- Clamps a hardened 0.8 mm steel blade to the plastic plate of a kitchen slicing disc, for good.
- Datum: the plate's food-side surface. Plastic runs from 0 to 3.7 mm, steel from 3.7 to 4.5 mm.
- Both have a 2.4 mm hole. The plastic is countersunk at the datum, 5 mm across and 120°.
- Food slides over that side, so nothing may stand more than 0.2 mm proud.
- On the steel side, a tall wall stands 3 mm from the nearest hole's axis.
- Worst load: a leaning hand pries the blade off with 360 N, shared by three fasteners, or nearly all on one. Shear is about 20 N.
- The plastic cracks if it is squeezed hard.
- Food juices, washing at 70 °C.
- Six per disc, 300,000 a year.

Closing the joint gently matters most, because there is plastic in the grip. A semi-tubular rivet does this: only its thin end is rolled over, onto the steel. The hollow goes just 0.5 mm below the blade's face, plus a 0.3 mm point, so the shank is solid through the plastic.

It is cold headed from 304 wire, then annealed, since rolling stretches the tube's mean radius from 0.95 to 1.55 mm, or 63%. The rolled end is 3.4 mm across and overlaps the steel by 0.5 mm all round.

The 5 mm, 120° head fills the countersink and stands 0.1 mm proud. The 2.2 mm shank drops freely into the 2.4 mm hole.

The weakest section is the hollow end, 1.79 mm². An even share of 120 N gives 67 MPa. All 360 N on one rivet gives 201 MPa, right at the annealed yield, so the joint needs a pull test.

CAD program (FreeCAD, mm):

```python
"""Rivet, head down. The plate's food-side surface, the brief's datum, is at z = -1, so z = 0 lies 1 mm inside the plastic."""

from math import radians, tan

import FreeCAD as App
import Part
from FreeCAD import Vector

PLATE = 3
SEAT_DEPTH = 0.3
LAND_H = 1
STRIP = 0.8
HOLLOW_D, CURL_D = 1.6, 3.4
SHANK_D = 2.2
HEAD_D, HEAD_ANGLE, HEAD_RIM = 5, 120, 0.1  # countersunk head that fills its seat
HOLLOW_DEPTH, HOLLOW_POINT = 0.5, 0.3  # below the blade's face
SEAT_Z = PLATE - SEAT_DEPTH
FLANGE_Z = SEAT_Z + STRIP
NECK_Z = (HEAD_D - SHANK_D) / 2 / tan(radians(HEAD_ANGLE / 2)) - LAND_H


def plain_rivet(top):
    """Countersunk head and hollow-ended shank, up to that height."""
    face, floor = -LAND_H - HEAD_RIM, FLANGE_Z - HOLLOW_DEPTH
    profile = Part.makePolygon([
        Vector(0, 0, face),
        Vector(HEAD_D / 2, 0, face),
        Vector(HEAD_D / 2, 0, -LAND_H),
        Vector(SHANK_D / 2, 0, NECK_Z),
        Vector(SHANK_D / 2, 0, top),
        Vector(HOLLOW_D / 2, 0, top),
        Vector(HOLLOW_D / 2, 0, floor),
        Vector(0, 0, floor - HOLLOW_POINT),
        Vector(0, 0, face),
    ])
    return Part.Face(profile).revolve(Vector(0, 0, 0), Vector(0, 0, 1), 360)


curl = (CURL_D - HOLLOW_D) / 4
wall = (SHANK_D - HOLLOW_D) / 2

# The hollow end, rolled over onto the blade
outer_start = Vector(HOLLOW_D / 2, 0, FLANGE_Z)
outer_mid = Vector(HOLLOW_D / 2 + curl, 0, FLANGE_Z + curl)
outer_end = Vector(CURL_D / 2, 0, FLANGE_Z)
inner_start = Vector(CURL_D / 2 - wall, 0, FLANGE_Z)
inner_mid = Vector(HOLLOW_D / 2 + curl, 0, FLANGE_Z + curl - wall)
inner_end = Vector(SHANK_D / 2, 0, FLANGE_Z)
section = Part.Wire([
    Part.Arc(outer_start, outer_mid, outer_end).toShape(),
    Part.LineSegment(outer_end, inner_start).toShape(),
    Part.Arc(inner_start, inner_mid, inner_end).toShape(),
    Part.LineSegment(inner_end, outer_start).toShape(),
])
rolled_end = Part.Face(section).revolve(Vector(0, 0, 0), Vector(0, 0, 1), 360)

result = plain_rivet(FLANGE_Z).fuse(rolled_end).removeSplitter()
Part.show(result)
```
